Hold a 12 V starter battery down in a machine that bumps over field banks.

- The battery is 242 mm long, 175 mm wide and 190 mm high, and weighs 15 kg. Its long upper edges are rounded by 6 mm.
- The terminals sit in two corners of the top, each in a recess 50 mm square, both on the same long side. Nothing metal may come near them.
- Two M8 bolts, put in from above, reach down to threads on the tray. They stand on the battery's long axis, 131 mm from its middle.
- The tray stops the battery lengthwise; this part must stop its top from moving sideways.
- At 3 g the battery pulls with 440 N in any direction.
- It must come off with one spanner.
- Damp, with acid fumes. 200 a year.

The bolts can only pull down, so sideways hold has to come from the clamp's shape. I make it a cross, laser-cut from 4 mm S235 and zinc-plated.

The long arm is 290 x 30 mm, with a 9 mm hole at each end for the bolts. Each bolt stands only 10 mm beyond the battery, so the arm hardly bends. The short arm is 40 mm wide and folds down 30 mm over both sides of the battery, with 0.2 mm of play on each. The folds' inside radius of 5 mm fits within the battery's 6 mm edge, and the clamp lies flat on top.

Both arms stay in the middle of the top. The long arm passes the terminal recesses at 22 mm and the short one at 51 mm, so neither reaches a terminal. The two bolts are all that has to come out.

The model, in build123d:

```python
"""Battery clamp."""

import math
from functools import cache
from build123d import *

CLEAR = {3: 3.4, 4: 4.5, 6: 6.6, 8: 9, 10: 11, 12: 13.5, 16: 17.5}  # ISO 273 clearance holes
BATTERY = (242, 175, 190)
TRAY_T = 4
BATTERY_BOLT = 131


def turn(point, degrees, about=(0, 0)):
    c, s = math.cos(math.radians(degrees)), math.sin(math.radians(degrees))
    x, y = point[0] - about[0], point[1] - about[1]
    return (about[0] + c * x - s * y, about[1] + s * x + c * y)


def polar(radius, degrees, about=(0, 0)):
    return turn((about[0] + radius, about[1]), degrees, about)


def circle_of(diameter, count, start=45, about=(0, 0)):
    return [polar(diameter / 2, start + k * 360 / count, about) for k in range(count)]


CUT = Mode.SUBTRACT


def outline(*corners):
    """A polygon through (x, y) or (x, y, corner radius)."""
    ends = []
    for k, corner in enumerate(corners):
        here, before, after = (Vector(*c[:2]) for c in (corner, corners[k - 1], corners[(k + 1) % len(corners)]))
        if len(corner) < 3 or not corner[2]:
            ends.append([here])
            continue
        a, b = (before - here).normalized(), (after - here).normalized()
        half = math.radians(a.get_angle(b)) / 2
        leg = corner[2] / math.tan(half)
        ends.append([here + a * leg, here + (a + b).normalized() * (corner[2] / math.sin(half) - corner[2]), here + b * leg])
    return joined(ends)


def joined(ends):
    """The face inside a run of points and three-point arcs, joined by straight lines."""
    edges = []
    for k, end in enumerate(ends):
        if len(end) == 3:
            edges.append(Edge.make_three_point_arc(*end))
        if (end[-1] - ends[(k + 1) % len(ends)][0]).length > 1e-6:
            edges.append(Edge.make_line(end[-1], ends[(k + 1) % len(ends)][0]))
    return face_up(Wire(edges))


def face_up(wire):
    face = Face(wire)
    return face if face.normal_at().Z > 0 else -face


def folded(points, thickness, radius):
    """The section of a bent sheet: one face runs through the points, and the metal lies to its left."""
    ways = [Vector(b[0] - a[0], b[1] - a[1]).normalized() for a, b in zip(points, points[1:])]
    near, far = [], []
    for k, point in enumerate(points):
        a, b = ways[max(k - 1, 0)], ways[min(k, len(ways) - 1)]
        shift = Vector(-a.Y - b.Y, a.X + b.X) * (thickness / (1 + a.dot(b)))
        bend = a.cross(b).Z
        radii = (0, 0) if abs(bend) < 1e-9 else (radius + thickness, radius) if bend > 0 else (radius, radius + thickness)
        near.append((*point, radii[0]))
        far.append((point[0] + shift.X, point[1] + shift.Y, radii[1]))
    return outline(*near, *far[::-1])


def rectangle(x0, x1, y0, y1, radius=0):
    return outline((x0, y0, radius), (x1, y0, radius), (x1, y1, radius), (x0, y1, radius))


def holes(diameter, points, way=(0, 0, -1), depth=None):
    """Holes from each point along way; without a depth they go through a wall that the point lies on or in."""
    way = Vector(*way)
    back, on = (0, depth) if depth else (20, 20)
    add([Solid.make_cylinder(diameter / 2, back + on, Plane(Vector(*p) - way * back, z_dir=way)) for p in points], mode=CUT)


@cache
def make_battery_clamp():
    with BuildPart() as clamp:
        extrude(rectangle(-BATTERY_BOLT - 14, BATTERY_BOLT + 14, -15, 15, 6), TRAY_T)
        side = BATTERY[1] / 2 + 0.2
        extrude(Plane.YZ * folded([(-side, -30), (-side, 0), (side, 0), (side, -30)], TRAY_T, 5), 20, both=True)
        holes(CLEAR[8], circle_of(2 * BATTERY_BOLT, 2, 0))
    return clamp.part


result = make_battery_clamp()
```
